The dust box of a robot vacuum lifts out upward for emptying. It must hold at least 150 ml and show how full it is. 60,000 a year.

Datum: floor, midway between the drive wheels; y forward, z up.
- Well: x = ±81.8, y = −31.8 to 21.6, floor at z = 10, slightly wider at the top. Recesses at x = ±82, y = −20 to 10 reach out to ±86.8.
- The dirt duct rises into the well to z = 23, within x = ±54, y = 2 to 20. Screw bosses stand at (±60, 10), up to z = 19. A foam gasket on the duct is 2 mm thick when squeezed; its opening is 99 × 9.5 mm. The robot's lid, once shut, holds the box down on it with 0.3 mm of play.
- A rubber flap, 104 × 15 × 0.5 mm, lies over the inlet inside the box. It is bonded to the box along its front edge, and the air lifts it.
- Air leaves to the rear through a window of 66 × 23 mm at x = −42, z = 28.5, against foam.
- A filter frame, 72.6 × 34.5 × 12 mm, stands before that window on 2 mm of squeezed foam and pulls out upward. Wedges at both sides of its front add 0.3 mm at the foot and 0.95 mm at the top.
- A snap-on lid sits at z = 47. Its side hooks catch 11.5 mm below.
- Suction: 2,200 Pa.

The owner should see the dirt, so the box is moulded in clear ABS with 2 mm walls. The largest wall carries 0.0022 × 159 × 35 = 12 N of suction, spread out.

It fills the well with 0.6° of draft, so it comes free as soon as it is lifted. The lower edge is chamfered by 1.4 mm to lead it past the rear foam.

The floor steps up over the duct and bosses to z = 25, which squeezes the gasket to its 2 mm, or to 2.3 mm if the box rises by its play under the robot's lid. The inlet in this step is 98 × 9 mm. Dirt falls off the step into the deeper part, which takes about 60 ml up to the step's top at z = 27. At 150 ml it lies about 13 mm deep over the inlet, and the flap keeps it in.

Two guides hold the filter frame against its seal and leave it free upward. Their draft and the wall's widen the slot by 0.7 mm toward the top, which the frame's wedges take up. Inside corners are rounded for wiping, but less where the seal lies, so that it sits flat.

Three short ribs on each side end 11.5 mm below the top and give the lid's hooks their catch. After step and filter about 190 ml remains.

The part in FreeCAD (millimetres):

```python
"""Bin."""

import math
import FreeCAD as App
import Part
from FreeCAD import Vector

DRAFT = 0.6
ROOT_R, THIN_R, SHOW_R = 1, 0.7, 0.5  # inside corners: in general, at the guides and the step's flanks, and where the filter's seal lies
FLOOR = 10
MOUTH = (50, 4, 17)
INLET_SCREW = (60, 10)
BIN, BIN_TOP, BIN_WALL, BIN_STEP = (81.5, -31.5, 21.5), 47, 2, 25
OUTLET = (-42, 28.5, 66, 23)  # middle x and z, width and height of the bin's outlet
FILTER = (72.6, 34.5, 12)
FILTER_WEDGE = 0.3
GASKET_GAP = 2


def outline(corners, z, inset=0):
    """A right-angled polygon at z, counterclockwise, moved inwards by the inset; a third number rounds that corner."""
    points = [Vector(c[0], c[1], z) for c in corners]
    bends = []
    for i, corner in enumerate(corners):
        before = (points[i] - points[i - 1]).normalize()
        after = (points[(i + 1) % len(points)] - points[i]).normalize()
        turn = before.cross(after).z  # 1 at outside corners, -1 at inside ones
        across = after - before
        r = corner[2] - turn * inset if len(corner) > 2 else 0
        p = points[i] + across * (turn * inset)
        bends.append((p - before * r, p + across * (r * (1 - math.sqrt(0.5))), p + after * r))
    edges = []
    for i, (start, middle, end) in enumerate(bends):
        if (end - start).Length > 1e-6:
            edges.append(Part.Arc(start, middle, end).toShape())
        edges.append(Part.LineSegment(end, bends[(i + 1) % len(bends)][0]).toShape())
    return Part.Wire(edges)


def rect(x0, x1, y0, y1, r=0):
    corners = [(x0, y0), (x1, y0), (x1, y1), (x0, y1)]
    return [(x, y, r) for x, y in corners] if r else corners


def prism(corners, z0, z1, draft=DRAFT):
    """The polygon at z0, extruded to z1; it narrows on the way by the draft."""
    if not draft:
        return Part.Face(outline(corners, z0)).extrude(Vector(0, 0, z1 - z0))
    inset = abs(z1 - z0) * math.tan(math.radians(draft))
    return Part.makeLoft([outline(corners, z0), outline(corners, z1, inset)], True, True)


def edges_at(solid, z):
    return [
        edge for edge in solid.Edges
        if abs(edge.CenterOfMass.z - z) < 0.001 and all(abs(v.Z - z) < 0.001 for v in edge.Vertexes)
    ]


def edges_near(solid, points):
    return [min(solid.Edges, key=lambda edge: edge.distToShape(Part.Vertex(point))[0]) for point in points]


def capped(corners, z0, z1, r=ROOT_R, draft=DRAFT):
    """A prism whose edges are rounded at its end z1."""
    solid = prism(corners, z0, z1, draft)
    return solid.makeFillet(r, edges_at(solid, z1))


def bin_plan(inset):
    """At the bin's top."""
    grow = (BIN_TOP - FLOOR) * math.tan(math.radians(DRAFT)) - inset
    return rect(-BIN[0] - grow, BIN[0] + grow, BIN[1] - grow, BIN[2] + grow, 3.2 + grow)


def bin_step():
    """The recess under the bin that the suction duct rises into."""
    return capped(rect(-INLET_SCREW[0] - 4.5, INLET_SCREW[0] + 4.5, MOUTH[1] - 3, BIN[2] + 8, 3), FLOOR, BIN_STEP)


def bin_room():
    return prism(bin_plan(BIN_WALL), BIN_TOP, FLOOR + BIN_WALL)


BIN_HOOK_Y = -5
BIN_HOOK_L = 11.5
BIN_LEDGE = BIN[0] + 2.4
FILTER_Y = BIN[1] + BIN_WALL + GASKET_GAP

x, z, w, h = OUTLET
slot = FILTER_Y + FILTER[2] + FILTER_WEDGE

box = prism(bin_plan(0), BIN_TOP, FLOOR)
box = box.makeChamfer(1.4, edges_at(box, FLOOR))  # leads it past the outlet's gasket

# the lid's hooks catch under these ribs
ribs = []
for side in (1, -1):
    for k in (-1, 0, 1):
        rib_x, rib_y = side * (BIN_LEDGE - 1.53), BIN_HOOK_Y + k * 5
        ribs.append(prism(rect(rib_x - 1.65, rib_x + 1.65, rib_y - 0.9, rib_y + 0.9), BIN_TOP, BIN_TOP - BIN_HOOK_L))
box = box.fuse(ribs).removeSplitter()
box = box.cut(bin_room()).removeSplitter()

# the step ends inside the bin's back wall
flank, front, back = INLET_SCREW[0] + 6.5, MOUTH[1] - 5, bin_plan(1.2)[2][1]
step = prism([(-flank, front, 5), (flank, front, 5), (flank, back), (-flank, back)], FLOOR + 1.6, BIN_STEP + BIN_WALL)
box = box.fuse(step).removeSplitter()
box = box.makeFillet(ROOT_R, edges_at(box, FLOOR + BIN_WALL))
box = box.makeFillet(ROOT_R, edges_near(box, [Vector(0, BIN[2] - BIN_WALL, BIN_STEP + BIN_WALL)]))

# a smaller radius where the filter's seal lies
left, right, wall = x - FILTER[0] / 2 - 0.2, x + FILTER[0] / 2 + 0.2, 0.6 - BIN[0]
seal = prism(rect(left, right, BIN[1], FILTER_Y), FLOOR, FLOOR + BIN_WALL + ROOT_R, 0)
box = box.cut(capped(bin_plan(BIN_WALL), BIN_TOP, FLOOR + BIN_WALL, SHOW_R).common(seal)).removeSplitter()
box = box.cut(bin_step()).removeSplitter()
mouth = prism(rect(-MOUTH[0] + 1, MOUTH[0] - 1, MOUTH[1] + 2, MOUTH[2] - 2, 2), BIN_STEP + BIN_WALL, BIN_STEP, 0)
box = box.cut(mouth).removeSplitter()

# guides that press the filter frame onto its seal, and the outlet behind it
right_guide = prism(
    [(right, BIN[1] + 0.6), (right + 1.8, BIN[1] + 0.6), (right + 1.8, slot + 1.8), (right - 3, slot + 1.8), (right - 3, slot), (right, slot, 0.1)],
    FLOOR + 1.6, BIN_TOP - 3)
left_guide = prism(
    [(wall, slot - 1.8), (left, slot - 1.8), (left, slot, 0.1), (left + 3, slot), (left + 3, slot + 1.8), (wall, slot + 1.8)],
    FLOOR + 1.6, BIN_TOP - 3)
box = box.fuse(right_guide).removeSplitter()
box = box.fuse(left_guide).removeSplitter()

# the guides' free sides and the step's flanks are rounded into the walls
middle = (FLOOR + BIN_TOP) / 2
roots = [
    Vector(right + 1.8, BIN[1] + BIN_WALL, middle),
    Vector(BIN_WALL - BIN[0], slot + 1.8, middle),
    Vector(flank, BIN[2] - BIN_WALL, BIN_STEP - 6),
    Vector(-flank, BIN[2] - BIN_WALL, BIN_STEP - 6),
]
box = box.makeFillet(THIN_R, edges_near(box, roots))

outlet = prism(rect(x - w / 2, x + w / 2, z - h / 2, z + h / 2, 3), -BIN[1] - BIN_WALL - 0.2, -BIN[1] + 2, 0)
outlet = outlet.rotated(Vector(0, 0, 0), Vector(1, 0, 0), 90)
box = box.cut(outlet).removeSplitter()

result = box
Part.show(result)
```
